To let air into a stopped vacuum pump, the user unscrews a small valve by hand. The valve's stainless stem exists; it needs a grip that stays on for good. Heights are from the flat on the pump where the stem seats.
- The stem's head is round, Ø15, from 0 to 6, with a groove of root Ø13 from 2 to 3.5.
- Air enters under the grip when the stem rises, so the grip must not touch the flat when the valve is shut.
- Fingers alone must open it, also after months shut, and must pull it outward without the grip coming off.
- Nothing limits the diameter up to 30 mm.

Room air at 5 to 40 °C, with a warm pump wall behind. 1,500 a year.

The grip has to lock on a head with a groove, which a pushed-on knob can't fill. So it is moulded over the stem, in PA6 with 30% glass, which stays stiff on a warm wall. Plastic in the groove takes the outward pull.

The knob is Ø20 and 8 high. It starts 0.5 above the flat, which leaves the air its way in. Side and top are about 2.5 thick, so the skin cools evenly. The side has 1° of draft, and the top edge is rounded by 1.

Twenty-four flutes, 0.5 deep, give grip and run straight to the open end, so the mould needs no slides. The head is round, so only the plastic's shrinkage carries the torque. That is the weak spot, and a torque test must prove it.

CAD program (build123d, mm):

```python
"""Vent knob."""

from build123d import *

G18 = (9.728, 0.907)
SEAL_LAND = 1
GAS_DEPTH = 10
GAS_D = 3
CROSS_D, CROSS_Z = 0.8, -2  # restrictor: 14 mbar a second into 5 litres
KNOB_D, KNOB_H, KNOB_Z, KNOB_FLUTES, STEM_D, STEM_H = 20, 8, 0.5, 24, 15, 6
STEM_OUT = [(G18[0], -8, -0.7), (G18[0], 0), (STEM_D, 0), (STEM_D, STEM_H)]
STEM_RELIEF = (8.2, G18[0], -SEAL_LAND - 2, 2)
STEM_KEY = (STEM_D - 2, STEM_D, 2, 1.5)
UP, DOWN = (Align.CENTER, Align.CENTER, Align.MIN), (Align.CENTER, Align.CENTER, Align.MAX)


def radial(angle, r, z, shift=0):
    """A place on the side of the stem: z points away from its axis, y up along it."""
    return Rot(0, 0, angle) * Pos(r, shift, z) * Plane.YZ.location


def turned(outside, inside=None, mode=Mode.ADD):
    """Revolves an outline; without an inside it is solid."""
    if inside is None:
        inside = [(0, outside[0][1]), (0, outside[-1][1])]
    outline = outside + inside[::-1]
    with BuildSketch() as half:
        Polygon(*[(d / 2, z) for d, z, *_ in outline], align=None)
        for d, z, size in (point for point in outline if len(point) == 3):
            corner = half.vertices().sort_by_distance((d / 2, z, 0))[0]
            fillet(corner, size) if size > 0 else chamfer(corner, -size)
    revolve(Plane.XZ * half.sketch, Axis.Z, mode=mode)


def ring(d1, d2, z, height, mode=Mode.ADD):
    small, large = sorted((d1, d2))
    turned([(large, z), (large, z + height)], [(small, z), (small, z + height)], mode)


def groove(sizes):
    ring(*sizes, mode=Mode.SUBTRACT)


def bore(d, depth):
    Cylinder(d / 2, depth, align=DOWN, mode=Mode.SUBTRACT)


def make_vent_stem():
    with BuildPart() as part:
        turned(STEM_OUT)
        groove(STEM_RELIEF)
        groove(STEM_KEY)
        bore(GAS_D, GAS_DEPTH)
        with Locations(radial(0, STEM_D / 2, CROSS_Z)):
            bore(CROSS_D, STEM_D / 2)
    return part.part


def knob_outside():
    with BuildPart() as part:
        with BuildSketch(Plane.XY.offset(KNOB_Z)):
            Circle(KNOB_D / 2)
        extrude(amount=KNOB_H, taper=1)
        fillet(part.edges().sort_by(Axis.Z)[-1], 1)
        with Locations((0, 0, KNOB_Z)), PolarLocations(KNOB_D / 2 + 0.2, KNOB_FLUTES, 180 / KNOB_FLUTES):
            Cone(0.7, 0.85, KNOB_H, align=UP, mode=Mode.SUBTRACT)
    return part.part


with BuildPart() as part:
    add(knob_outside())
    add(make_vent_stem(), mode=Mode.SUBTRACT)

result = part.part
```
